A dispenser rinses its nozzles into a removable trough. The trough's body is a U-shaped channel, bent from 3 mm polypropylene and open at both ends. Design the piece that closes an end.

- Channel: 100 mm wide and 140 mm high outside, with outside bends of 6 mm radius at the bottom. It stands on a flat deck.
- A polypropylene rim is welded round the top, at 140 mm, and needs a continuous edge beneath it.
- Locating pins on the deck, 8 mm high, stand 3.5 mm beyond the channel's end. The trough must lift in and out between them.
- The joint must be watertight with the trough full to the top.
- Contents: salt buffers, water and ethanol. The trough is taken out and washed by hand.
- We need 300 a year, two for each trough.

A flat plate across the end of the channel is the simplest watertight closure. It covers the channel's cut edges, so the weld runs in one line down one side, along the floor and up the other.

The plate has the channel's outline: 100 x 140 mm, with 6 mm radii at the two lower corners. Square corners would stick out past the bends and get in the way of the weld. The straight top edge is level with the channel's sides and carries the rim.

The thickness is 3 mm. It leaves 0.5 mm to the locating pins, and it equals the channel's wall, so both sides of the weld soften together. A full trough presses with 1.4 kPa at the floor. Taken as a strip across the 94 mm between the walls, the plate sees 0.75 x 0.0014 x (94 / 3)² = 1 MPa, far below polypropylene's strength.

Polypropylene resists the buffers and ethanol, and it can be welded to the channel with hot gas. The plate is laser-cut from sheet and needs no bending.

CAD program (CadQuery, mm):

```python
"""Trough end."""

import cadquery as cq

TROUGH = (136, 100, 140)
TROUGH_T = 3

result = (
    cq.Workplane("XY")
    .box(TROUGH_T, TROUGH[1], TROUGH[2], centered=(True, True, False))
    .faces("<Z")
    .edges("|X")
    .fillet(2 * TROUGH_T)
)
```
